- Passes a fingertip's push from the top of a small flying toy down to a switch on its board.
- Datum: the top of the switch's stem, 1.6 mm wide, on the same axis. The switch takes 1.6 N, travels 0.25 mm and springs back by itself.
- Guide: a tube in the toy's cover, from 14.5 to 23.2 mm above the datum. Its bore is 3.8 mm at the bottom and narrows to about 3.6 mm at the top.
- The guide opens into a dish whose rim is 24.2 mm above the datum. A flat ceiling that touches the rim must not work the switch.
- Below the guide, 5 mm round the axis is free.
- It is put into the cover from below and must not fall out through the top.
- Tolerances must never hold the switch down.
- Volume: 100,000 a year.

The switch is 24 mm below the fingertip, so this is a long plunger, moulded in clear polycarbonate. The push is light: 1.6 N on the switch's 1.6 mm stem is 0.8 MPa.

It is 23.7 mm long and so ends 0.5 mm below the dish's rim, out of a ceiling's reach. The upper part is 3.2 mm at the top and widens by 0.6 degrees a side, like the guide's bore, which keeps about 0.2 mm of play all the way.

A collar, 4.6 mm across, can't pass the 3.8 mm bore, so the plunger stays in the cover. I leave 0.5 mm between collar and guide. If they touched at rest, a cover that sits slightly low would press the switch for good.

Below the collar the stem tapers down to the foot. The widest place is the collar, so the mould parts there and opens straight, and the gate mark stays inside the toy. The top edge is rounded by 0.4 mm for the finger.

The part in FreeCAD (millimetres):

```python
"""Button. A clear plunger that ends below the rim of the canopy's dish; its collar keeps it in the canopy."""

from math import radians, tan

import FreeCAD as App
import Part
from FreeCAD import Vector

DRAFT = 1.0
FINE_DRAFT = 0.6
BOARD_T = 0.8
BOARD_Z = -5.2
BOARD_TOP = BOARD_Z + BOARD_T
SWITCH_W = 2.8
SWITCH_H = 1.4
STEM_H = 0.5
CANOPY_T = 1.05
CANOPY_LINE = ((17.1, -0.1, 2.0), (11.4, 2.8, 4.0), (6.4, 21.7, 1.8))  # radius, height, rounding
GUIDE_Z = 12.0
BUTTON_D = 3.2
BUTTON_SUNK = 0.5
BUTTON_COLLAR_D = 4.6
BUTTON_FLOAT = 0.5  # under the guide, so that no stack of tolerances holds the switch down
CANOPY_TOP = CANOPY_LINE[-1][1]
BUTTON_Z = BOARD_TOP + SWITCH_H + STEM_H
BUTTON_COLLAR_Z = GUIDE_Z - BUTTON_FLOAT - BUTTON_Z


def slope(angle):
    return tan(radians(angle))


def peg(d, z0, z1, draft=0.0):
    """A round peg, d across at z0, that widens upward by its draft."""
    base = Vector(0, 0, z0)
    if not draft:
        return Part.makeCylinder(d / 2, z1 - z0, base)
    return Part.makeCone(d / 2, d / 2 + (z1 - z0) * slope(draft), z1 - z0, base)


collar_z, length = BUTTON_COLLAR_Z, CANOPY_TOP - BUTTON_SUNK - BUTTON_Z
plunger = peg(BUTTON_D + 2 * (length - collar_z) * slope(FINE_DRAFT), collar_z, length, -FINE_DRAFT)
top_edge = max(plunger.Edges, key=lambda e: e.CenterOfMass.z)
plunger = plunger.makeFillet(0.4, [top_edge])
collar = peg(BUTTON_COLLAR_D, collar_z - CANOPY_T, collar_z)
stem = peg(SWITCH_W - 0.4, 0, collar_z - CANOPY_T, DRAFT)

result = plunger.multiFuse([collar, stem]).removeSplitter()
Part.show(result)
```
